Turning a hand wheel at each hip sets the pelvis width of a walking exoskeleton, and this cap on the end of the hip arm holds the wheel's spindle endwise. Heights count from the arm's outer face, on the spindle's axis. The arm's end is 100 mm across, with four M5 threads 9 mm deep on a 33 mm radius. The spindle is 15 mm thick and has a 22 mm collar from 1.1 to 4.9 mm. A flanged bush, 15 x 17 x 9 mm with a flange of 23 x 1, guides it outside the collar, flange face at 5 mm. The wheel is 78 mm across, its underside at 14.5 mm and its grip bar's top at 30. A firm turn pushes the spindle with about 2 kN; clothing and door frames must not turn the wheel. Two hips make 200 a year.

All the interfaces but the screws are round, so the hub is turned from 6061 aluminium and then drilled.

A recess of 25 mm, 6 mm deep, clears the collar and the bush's flange. Above it an 8 mm floor holds the bush's full body in a 17 mm bore. The flange then sits 0.1 mm off the collar. At 2 kN the collar presses on it with 2,000 / 203 mm² = 10 MPa, and each of the four screws carries 500 N.

The screw heads are sunk 7.5 mm into the floor, clear of the wheel, which turns 0.5 mm above it. An 80 mm dish leaves 1 mm round the wheel. The rim rises to 28 mm, so only 2 mm of the grip bar stands proud to be brushed. Its outer edge slopes off by 6 mm.

CAD program (CadQuery, mm):

```python
"""Pelvic hub."""

import cadquery as cq

HUB_R, HUB_T, HUB_FLOOR = 50, 28, 14
CLEARANCE = {2: 2.4, 2.5: 2.9, 3: 3.4, 4: 4.5, 5: 5.5, 6: 6.6, 8: 9}
CAP_HEAD = {2: 3.8, 2.5: 4.5, 3: 5.5, 4: 7, 5: 8.5, 6: 10}


def hub_profile():
    return [(12.5, 0), (HUB_R - 0.5, 0), (HUB_R, 0.5), (HUB_R, HUB_T - 6), (HUB_R - 6, HUB_T), (40.5, HUB_T), (40, HUB_T - 0.5), (40, HUB_FLOOR), (8.5, HUB_FLOOR), (8.5, 6.4), (8.9, 6), (12.5, 6)]


hub = (
    cq.Workplane("XZ")
    .polyline(hub_profile())
    .close()
    .revolve(360, (0, 0), (0, 1))
    .copyWorkplane(cq.Workplane("XY", origin=(0, 0, HUB_FLOOR)))
    .polarArray(33, 0, 360, 4)
    .cboreHole(CLEARANCE[5], CAP_HEAD[5] + 1, 7.5)
)

result = hub
```
